- Right half of a drone's fuselage skin; the left half meets it at x = 0. Datum: ground, y aft, right is −x.
- Ends: 25 mm nose bush at y −756, z 279; 78 mm motor ring at y 520, z 342.
- Encloses batteries to x −80, y −358 to −142, z 230 to 355.
- Top: hatch, 436 long, on a plane from y −675, z 334, rising 9° aft; fairing from y −250 on z 373; wing underside, chord plane z 395; deck cover with edge through (−92, 203), (−72, 340), (−42, 470), lapping 10.
- Belly: window rim 105 × 77 at y −435; rangefinder at y −32; heat sink 50 × 96 at y 250; air ways 40 wide at y −632 to −578 and 36 wide at 410 to 450; leg necks 16 wide and 12 thick at y −285 and 150, rising inward at 39° from vertical, outer face through x −87, z 175.
- Flank: plug well 34 × 52 at y −88, z 270; air outlet at y 420, z 312.
- Inner frames carry the loads.
- Sun, salt air. 60 a year.

Frames take the loads, so the shell needs form and weather resistance more than strength. ASA sheet, vacuum formed in a female tool, gives both without an expensive mould.

Splitting the body on its centre plane lets each half draw sideways, with draft at crown and keel. The widest point is 145 mm from that plane, a deep draw, so 2.25 mm sheet is helped in by a plug and ends at 1.35 mm.

All openings are routed afterwards, from three sides. The window opening is 110 × 82 mm, 2.5 mm clear of its rim. The heat sink gets 1.5 mm at its sides and 2 mm at its ends, and each leg neck 2 mm fore and aft. The rangefinder looks through a 34 mm hole that also drains the belly. The air outlet is 22 mm.

The edge stops 0.09 mm from the centre plane, half of the glue line. The plug well's mouth has 6 mm corner radii.

The model, in build123d:

```python
"""Right pod shell."""

import math
from collections import namedtuple
from functools import cache
from build123d import *

RIM = 0.09  # half the glue line between two shells
POD_TIP = -765
POD = [  # y, half width, keel, chine, crown
    (-756, 12, 267, 279, 291), (-735, 30, 250, 283, 315), (-680, 63, 220, 294, 357), (-600, 98, 191, 310, 396),
    (-500, 125, 173, 330, 424), (-400, 139, 165, 348, 431), (-300, 144, 162, 365, 428), (-200, 145, 161, 377, 423),
    (-100, 143, 160, 380, 419), (50, 132, 162, 377, 410), (200, 111, 180, 368, 399), (350, 82, 226, 355, 392),
    (450, 60, 269, 347, 387), (520, 43, 300, 342, 384)]
POD_FRONT = POD[0][0]
POD_REAR = POD[-1][0]
THRUST_Z = POD[-1][3]
POD_WALL = 1.35  # as formed from 2.25 mm sheet, with a plug
SILL_Y, SILL_Z, SILL_ANGLE = -675, 334, 9  # the plane that the hatch lies on
SILL = Pos(0, SILL_Y, SILL_Z) * Rot(SILL_ANGLE, 0, 0)
HATCH_LENGTH = 436
SHOULDER_FRONT = -250
SHOULDER_Z = 373
DECK_COVER = [(92, 203), (72, 340), (42, 470)]  # half width, y
DECK_LAP = 10
VENT, VENT_D = (420, 312), 22  # y and z of the cooling outlets
CHIN_INLET = (20, -632, -578)
OUTLET = (18, 410, 450)
SINK = (50, 96, 2.5)
SINK_Y = 250
MAIN_LINK, LINK_WELL = (-112, -88, 270), (34, 52)  # the floor of the main link's well in the right flank, and its mouth
FRAME_T = 6
FRAME_Y = [-503, -260, -51, 125]
FLOOR_Z = 226
CAMERA_Y = -435
WINDOW = (100, 72)
RANGER_Y, INLET_D = -32, 34
LEG_ROOT = (87, 175)
LEG_SPLAY = 39
LEG_W = (44, 30)  # at the bracket and at the foot
BRACKET_T = 12
BRACKET_UP = 62
BRACKET_NECK = 16
Panel = namedtuple("Panel", "rows camber wall hinge bay spar spar_d ribs servo pushrod eyes throw", defaults=[None] * 9)
WING_Z = 395
ROOT_X = 145
JOINT_X = 630
ROOT_FOIL, JOINT_FOIL = (-212, 200, 0.14), (-135, 200, 0.145)  # leading edge, trailing edge, thickness; the section is NACA 24xx
SKIN = 0.95  # as formed from 1 mm sheet
EDGE = 0.2  # half the room between the skins at the trailing edge
CENTRE = Panel(((-JOINT_X, *JOINT_FOIL), (-ROOT_X, *ROOT_FOIL), (ROOT_X, *ROOT_FOIL), (JOINT_X, *JOINT_FOIL)), 0.02, SKIN, ribs=(147, 280, 415))
ADD = Mode.ADD
CUT = Mode.SUBTRACT
HERE = Location()


def facing(origin, z, x=None):
    """The place at origin whose z points along z."""
    return Plane(origin=origin, x_dir=x, z_dir=z).location


def point(place, x=0, y=0, z=0):
    return (place * Pos(x, y, z)).position


def block(x0, x1, y0, y1, z0, z1, mode=ADD, at=HERE, r=0):
    """A pad or pocket between these faces, with its upright corners rounded by r."""
    with BuildSketch(Plane(at * Pos((x0 + x1) / 2, (y0 + y1) / 2, min(z0, z1)))) as plan:
        RectangleRounded(abs(x1 - x0), abs(y1 - y0), r) if r else Rectangle(abs(x1 - x0), abs(y1 - y0))
    extrude(plan.sketch, abs(z1 - z0), mode=mode)


def posts(spots, d, z0, z1, mode=ADD, at=HERE):
    """Round bosses or holes along z."""
    with BuildSketch(Plane(at * Pos(0, 0, min(z0, z1)))) as plan:
        with Locations(*spots):
            Circle(d / 2)
    extrude(plan.sketch, abs(z1 - z0), mode=mode)


def along_x(spots, d, x0, x1, mode=ADD, at=HERE):
    """Round bosses or holes at (y, z)."""
    posts(spots, d, x0, x1, mode, at * Plane.YZ.location)


def prism(outline, z0, z1, mode=ADD, at=HERE, r=0):
    """A polygon, its corners rounded by r, extruded along z."""
    plane = Plane(at * Pos(0, 0, z0))
    with BuildSketch(plane) as plan:
        Polygon(*outline, align=None)
        if r:
            fillet(plan.vertices(), r)
    extrude(plan.sketch, z1 - z0, dir=plane.z_dir, mode=mode)


def closed(*runs):
    """A closed outline: a spline through each run of points, and straight lines between the runs."""
    edges = []
    for run, following in zip(runs, [*runs[1:], runs[0]]):
        if len(run) > 1:
            edges.append(Edge.make_spline(run, parameters=list(range(len(run)))))
        if (run[-1] - following[0]).length > 1e-6:
            edges.append(Edge.make_line(run[-1], following[0]))
    return Wire(edges)


def other_hand(piece):
    with BuildPart() as twin:
        mirror(piece, Plane.YZ)
    return twin.part


def steps(a, b, count):
    return [a + (b - a) * k / count for k in range(count + 1)]


def solve(rising, low, high):
    """Where a rising function passes zero."""
    for _ in range(32):
        middle = (low + high) / 2
        low, high = (middle, high) if rising(middle) < 0 else (low, middle)
    return middle


def faired(rows, s):
    """The row at s on natural cubic splines through the rows, as a batten would lie."""
    knots, count = [row[0] for row in rows], len(rows)
    h = [b - a for a, b in zip(knots, knots[1:])]
    k = min(max(sum(knot <= s for knot in knots) - 1, 0), count - 2)
    b = (s - knots[k]) / h[k]
    a, out = 1 - b, []
    for values in list(zip(*rows))[1:]:
        bend, carry = [0.0] * count, [0.0] * count
        for i in range(1, count - 1):
            pivot = 2 * (h[i - 1] + h[i]) - h[i - 1] * carry[i - 1]
            carry[i] = h[i] / pivot
            bend[i] = (6 * ((values[i + 1] - values[i]) / h[i] - (values[i] - values[i - 1]) / h[i - 1]) - h[i - 1] * bend[i - 1]) / pivot
        for i in range(count - 2, 0, -1):
            bend[i] -= carry[i] * bend[i + 1]
        out.append(a * values[k] + b * values[k + 1] + ((a ** 3 - a) * bend[k] + (b ** 3 - b) * bend[k + 1]) * h[k] ** 2 / 6)
    return out


def bezier(poles, t):
    while len(poles) > 1:
        poles = [a + (b - a) * t for a, b in zip(poles, poles[1:])]
    return poles[0]


@cache
def pod_curves(y):
    """Half the section at y, as x + zj: deck, rounded chine and belly, with draft at crown and keel."""
    w, keel, chine, crown = faired([(math.sqrt(row[0] - POD_TIP), *row[1:]) for row in POD], math.sqrt(y - POD_TIP))
    corner, upper, lower = complex(1.01 * w, chine), complex(0.85 * w, chine + 0.55 * (crown - chine)), complex(0.9 * w, chine - 0.62 * (chine - keel))
    a, b = (corner + (p - corner) / abs(p - corner) * 0.06 * w for p in (upper, lower))
    return [[1j * crown, complex(0.5 * w, crown - 0.015 * w), upper, a], [a, corner, b], [b, lower, complex(0.85 * w, keel + 0.03 * w), 1j * keel]]


def pod_point(y, s, wall=0.0, plate=0.0):
    """The point at s (0 crown, 1.5 chine, 3 keel), wall under the skin; with plate, where a frame of that thickness still fits."""
    k = min(int(s), 2)
    here, next_to, t = pod_curves(y)[k], pod_curves(y + 0.01)[k], s - k
    way = bezier(here, t + 1e-4) - bezier(here, t - 1e-4)
    normal = 1j * way / abs(way)
    slope = ((bezier(next_to, t) - bezier(here, t)) / normal).real / 0.01
    return bezier(here, t) - normal * (wall * math.hypot(1, slope) + abs(slope) * plate / 2)


def pod_runs(y, wall=0.0, rim=0.0, plate=0.0):
    spots = [pod_point(y, s, wall, plate) for s in steps(0, 3, 24)]
    spots = [Vector(p.real if 0 < k < 24 else rim, y, p.imag) for k, p in enumerate(spots)]
    return [spots[:9], spots[8:17], spots[16:]]


def pod_stations(y0, y1):
    a, b = math.sqrt(y0 - POD_TIP), math.sqrt(y1 - POD_TIP)
    return [s * s + POD_TIP for s in steps(a, b, max(5, round((b - a) / 0.9)))]


def pod_z(x, y, side=1, wall=0.0):
    """Height of the deck (1) or the belly (-1)."""
    at = lambda s: pod_point(y, s if side > 0 else 3 - s, wall)
    return at(solve(lambda s: at(s).real - abs(x), 0, 1.5)).imag


def deck_outline(inset=0.0):
    half = [(x - inset, y + inset * way) for (x, y), way in zip(DECK_COVER, (1, 0, -1))]
    return half + [(-x, y) for x, y in half[::-1]]


def foil(panel, x, s, side, wall=0.0):
    """The point y + zj of the upper (1) or lower (-1) surface at s * s of the chord, wall under the skin."""
    def on_row(row):
        _, front, rear, thick = row

        def at(s):
            u, chord = s * s, rear - front
            half = 5 * thick * chord * (0.2969 * s - 0.126 * u - 0.3516 * u ** 2 + 0.2843 * u ** 3 - 0.1036 * u ** 4) + (panel.wall + EDGE) * u
            mean = panel.camber * chord * ((0.8 * u - u * u) / 0.16 if u < 0.4 else (0.2 + 0.8 * u - u * u) / 0.36)
            return complex(front + u * chord, mean + side * half)

        way = at(s + 1e-5) - at(s - 1e-5)
        return at(s) - side * 1j * way / abs(way) * wall

    k = min(max(sum(row[0] <= x for row in panel.rows) - 1, 0), len(panel.rows) - 2)
    a, b = panel.rows[k:k + 2]
    return on_row(a) + (on_row(b) - on_row(a)) * (x - a[0]) / (b[0] - a[0])


def foil_z(panel, x, y, side, wall=0.0):
    return foil(panel, x, solve(lambda s: foil(panel, x, s, side, wall).real - y, 0, 1), side, wall).imag


def leg_places():
    """Left front and left rear: the middle of the bracket's face under the leg; z runs up the leg."""
    return [Pos(LEG_ROOT[0], FRAME_Y[k] + way * (FRAME_T + LEG_W[0]) / 2, LEG_ROOT[1]) * Rot(0, -LEG_SPLAY, 0) for k, way in ((1, -1), (3, 1))]


def leg_openings():
    """x0, x1, y0, y1 of the openings that the brackets' necks pass"""
    for place in leg_places():
        def crossing(x, y, wall):
            at = lambda up: point(place, x, y, up)
            return at(solve(lambda up: at(up).Z - pod_z(at(up).X, at(up).Y, -1, wall), 0, BRACKET_UP)).X

        half = BRACKET_NECK / 2 + 2
        across = [crossing(x, y, wall) for x, wall in ((0, 0), (-BRACKET_T, POD_WALL)) for y in (-half, half)]
        yield math.floor(min(across) - 1), math.ceil(max(across) + 1), place.position.Y - half, place.position.Y + half


def wing_seat():
    """The edge of the shell under the wing."""
    return [Vector(-1, y + 1, WING_Z + foil_z(CENTRE, 0, y, -1) - 0.45) for y in steps(-120, ROOT_FOIL[1], 12)]


@cache
def sink_seat():
    """The heat sink's inner face, sunk into the belly; z points into the pod."""
    front, rear = (Vector(0, y, pod_z(0, y, -1)) for y in (SINK_Y - SINK[1] / 2, SINK_Y + SINK[1] / 2))
    return facing((front + rear) / 2, Vector(1, 0, 0).cross(rear - front), (1, 0, 0)) * Pos(0, 0, 4)


def belly_openings():
    """Outlines of the chin inlet, the outlet and the heat sink's recess"""
    w, h = SINK[0] / 2 + 1.5, SINK[1] / 2 + 2
    return [plan(HERE, -half, half, y0, y1) for half, y0, y1 in (CHIN_INLET, OUTLET)] + [plan(sink_seat() * Pos(0, 0, -3), -w, w, -h, h)]


def link_mouth(more=0.0):
    """y0, y1, z0, z1 of the main link's well."""
    return [middle + way * (size / 2 + more) for middle, size in zip(MAIN_LINK[1:], LINK_WELL) for way in (-1, 1)]


@cache
def pod_shell():
    rings = [closed(*pod_runs(y, 0, RIM), *[run[::-1] for run in pod_runs(y, POD_WALL, RIM)[::-1]]) for y in pod_stations(POD_FRONT, POD_REAR)]
    with BuildPart() as shell:
        add(Solid.make_loft(rings))
        block(0, HATCH_LENGTH, 0, 100, -1, 200, CUT, SILL * Plane.YZ.location, 2)
        seat = Face(closed([Vector(-1, SHOULDER_FRONT, 500)], [Vector(-1, SHOULDER_FRONT, SHOULDER_Z)], wing_seat(), [Vector(-1, wing_seat()[-1].Y, 500)]))
        extrude(seat.fillet_2d(2, seat.vertices().group_by(Axis.Y)[0].sort_by(Axis.Z)[:1]), 200, dir=(1, 0, 0), mode=CUT)
        prism(deck_outline(DECK_LAP), THRUST_Z, 500, CUT, r=8)
        block(-WINDOW[0] / 2 - 5, WINDOW[0] / 2 + 5, -WINDOW[1] / 2 - 5, WINDOW[1] / 2 + 5, 100, FLOOR_Z, CUT, Pos(0, CAMERA_Y), 10)
        posts([(0, RANGER_Y)], INLET_D, 100, FLOOR_Z, CUT)  # the drain, which the rangefinder looks through
        for outline in belly_openings():
            prism(outline, 100, 280, CUT, r=ROUTED)
        for opening in leg_openings():
            block(*opening, 100, FLOOR_Z, CUT, r=2.5)
        along_x([VENT], VENT_D, 10, 200, CUT)
    return shell.part


def plan(place, x0, x1, y0, y1):
    """A rectangle of that place, seen from above."""
    return [tuple(point(place, x, y))[:2] for x, y in ((x0, y0), (x1, y0), (x1, y1), (x0, y1))]


ROUTED = 2.2  # radius in the corners of the air ways and the heat sink's opening

with BuildPart() as shell:
    add(other_hand(pod_shell()))
    block(*link_mouth(), -200, -10, CUT, Plane.YZ.location, 6)

result = shell.part
```
